This plate carries the slide on a microscope stage and moves fore and aft over a fixed lower plate. From the optical axis, x runs right and y rearward; depths are below the slide surface.

- Lower plate: flat sliding face at depth 12 mm. Two gibs hook under its edges, with M3 clearance holes at x = −88 and 141, y = −54.5, −10.5, 33.5 and 77.5.
- Travel ±25 mm, ended by a fixed 4 mm pin at (−47, 0), its top at depth 8.
- Condenser nose, fixed: 30 mm wide up to depth 9.7, tapering to 14 mm at depth 1.2.
- Cross rail on a rear face at y = 92, depth 8.5: M2 screws at x = ±30 and ±60. Its 31 mm block stops after ±38 mm.
- Fixed vernier over the right edge: x from 141.3, y −34 to −15, underside at depth 1.7.
- Millimetre scales: 60 mm along y; along x from 40 to 127, read by a vernier on the cross block's carriage, whose lines lie at x = 80 to 89 in mid-travel.
- 10 N load, sliding glass, 70% ethanol; low weight.
- 400 a year.

Glass slides rub on this plate and ethanol wets it, so it is milled from 6061-T6 and hard anodised. It is 241 x 161 x 12 mm, and its flat underside slides directly on the lower plate.

The condenser nose stands still while the plate moves 25 mm each way. A recess of 40 x 94 mm underneath clears its 30 mm body and leaves a 3 mm skin. Through that skin goes a slot only 27 mm wide and 81 mm long: enough for the tapered tip, while most of the slide keeps its support.

A second pocket, 54 mm long, drops over the fixed pin. Its ends stop the plate after (54 − 4) / 2 = 25 mm, so no other stop is needed. Two reamed holes in the rear face take 2 mm dowels that stop the cross block.

A large pocket on the right, 90 x 134 x 7 mm, takes out about 0.23 kg. The right edge is stepped down 2 mm, so the vernier passes with 0.3 mm to spare. Both scales are engraved, and the one along x runs to 127, because with the carriage fully to the right its vernier reaches 89 + 38 = 127. If the scale ended at 120, not every tenth could be read over the last 5 mm of travel: the vernier's lines are 0.9 mm apart, and with the first at x = 112.9 the one that should meet the scale lies at 112.9 + 9 x 0.9 = 121.

The model, in build123d:

```python
"""Top plate."""

from math import atan2, cos, degrees, radians, sin, tan
from build123d import *

Y = Vector(0, 1, 0)
Z = Vector(0, 0, 1)
ADD = Mode.ADD
CUT = Mode.SUBTRACT
ARC = "arc"
COARSE = {2: 0.4, 3: 0.5, 4: 0.7, 5: 0.8, 6: 1}
DOVETAIL = tan(radians(30))
TICK = 0.15
TRAVEL_X = 38
TRAVEL_Y = 25
STAGE_LEFT, STAGE_RIGHT, STAGE_FRONT, STAGE_REAR = -94, 147, -69, 92
TOP_UNDER = -12
WAY_LEFT = -82
WAY_RIGHT = 135
GIB_Y = 11.5
GIB_HOLES = (-66, -22, 22, 66)
GIB_SCREWS = [(x, GIB_Y + y) for x in (WAY_LEFT - 6, WAY_RIGHT + 6) for y in GIB_HOLES]
X_RAIL_Z, X_BLOCK, X_RAIL_SCREWS = -8.5, 31, (-60, -30, 30, 60)
X_STOPS = [(s * (TRAVEL_X + X_BLOCK / 2 + 1), -3) for s in (-1, 1)]
MOUNT_CONE = 6


def at(point, z=Z, x=None):
    return Location(Plane(point, x_dir=x, z_dir=z))


def polar(r, angle, centre=(0, 0)):
    return centre[0] + r * cos(radians(angle)), centre[1] + r * sin(radians(angle))


def across(axis, level):
    """The sketch plane across an axis: (y, z) across X, (x, z) across Y, (x, y) across Z."""
    return Plane.YZ.offset(level) if axis.X else Plane.XZ.offset(-level) if axis.Y else Plane.XY.offset(level)


def on(axis, level, *points):
    return [across(axis, level).from_local_coords(tuple(p)) for p in points]


def outline(*points):
    """A face through (u, v); (u, v, r) rounds the corner, (u, v, ARC) lies on an arc."""
    spots, edges = [Vector(p[:2]) for p in points], []
    for k, p in enumerate(points):
        after = (k + 1) % len(points)
        if ARC in p:
            edges.append(Edge.make_three_point_arc(spots[k - 1], spots[k], spots[after]))
        elif ARC not in points[after]:
            edges.append(Edge.make_line(spots[k], spots[after]))
    face = Face(Wire(edges))
    for p, spot in zip(points, spots):
        if p[2:] and p[2] not in (0, ARC):
            face = face.fillet_2d(p[2], [face.vertices().sort_by_distance(spot)[0]])
    return face


def rect(u0, u1, v0, v1, r=0):
    return outline((u0, v0, r), (u1, v0, r), (u1, v1, r), (u0, v1, r))


def slot(a, b, width):
    way, r = degrees(atan2(b[1] - a[1], b[0] - a[0])), width / 2
    return outline(polar(r, way - 90, b), (*polar(r, way, b), ARC), polar(r, way + 90, b),
                   polar(r, way + 90, a), (*polar(-r, way, a), ARC), polar(r, way - 90, a))


def prism(axis, a, b, *faces, mode=ADD, taper=0):
    """Extrudes sketch faces along an axis from a to b."""
    way = axis * (1 if b > a else -1)
    faces = [across(axis, a) * f for f in faces]
    extrude([f if f.normal_at().dot(way) > 0 else -f for f in faces], abs(b - a), taper=taper, mode=mode)


def pocket(axis, a, b, *faces):
    """A cut that is milled from a down to its floor at b."""
    prism(axis, a, b, *faces, mode=CUT)


def block(x0, x1, y0, y1, z0, z1, mode=ADD, r=0):
    prism(Z, z0, z1, rect(x0, x1, y0, y1, r), mode=mode)


def hole(d, depth, along, places, kind="drill", pitch=0):
    """Holes that are drilled, sunk, dovetailed, reamed, bored, flat-bottomed or tapped; a tap's pilot goes three pitches further."""
    sizes = [(d, depth), (d - pitch, depth + 3 * pitch)] if pitch else [(d, depth)]
    for size, length in sizes:
        add([Solid.make_cylinder(size / 2, length, Plane(p, z_dir=along)) for p in places], mode=CUT)
    if kind == "sunk":
        add([Solid.make_cone(d, d / 2, d / 2, Plane(p, z_dir=along)) for p in places], mode=CUT)
    if kind == "dovetail":
        add([Solid.make_cone(d / 2 + MOUNT_CONE * DOVETAIL, d / 2, MOUNT_CONE, Plane(p, z_dir=along)) for p in places], mode=CUT)


def dowelled(d, depth, along, places):
    hole(round(d - min(0.03, d / 100), 2), depth, along, places, "ream")


def tapped(d, depth, along, places, pitch=None):
    hole(d, depth, along, places, "tap", pitch or COARSE[d])


def ticks(z, lines):
    """Engraved 90 degree strokes."""
    vee = outline((0, -TICK), (TICK + 0.05, 0.05), (-TICK - 0.05, 0.05))
    ways = [(Vector(*a, z), Vector(b) - Vector(a)) for a, b in lines]
    add([Solid.extrude(at(a, way, Z.cross(way)) * vee, way) for a, way in ways], mode=CUT)


with BuildPart() as p:
    block(STAGE_LEFT, STAGE_RIGHT, STAGE_FRONT, STAGE_REAR, TOP_UNDER, 0, r=6)
    block(-20, 20, -47, 47, TOP_UNDER, -3, CUT, r=12)
    prism(Z, TOP_UNDER, -5, rect(28, 118, -58, 76, 9), rect(-66, -28, -TRAVEL_Y - 2, TRAVEL_Y + 2, 9), mode=CUT)
    prism(Z, -4, 0, slot((0, -27), (0, 27), 27), mode=CUT)
    pocket(Z, 0, -2, rect(141, 160, -80, 15, 3.5))
    ticks(0, [((140.5, y), (138 - 1.5 * (y % 5 == 0) - 1.5 * (y % 10 == 5), y)) for y in range(-55, 6)]
          + [((x, 91.5), (x, 89 - 1.5 * (x % 5 == 0) - 1.5 * (x % 10 == 0))) for x in range(40, 128)])
    tapped(3, 7, Z, on(Z, TOP_UNDER, *GIB_SCREWS))
    tapped(2, 5, -Y, [(x, STAGE_REAR, X_RAIL_Z) for x in X_RAIL_SCREWS])
    dowelled(2, 6, -Y, on(Y, STAGE_REAR, *X_STOPS))

result = p.part
```
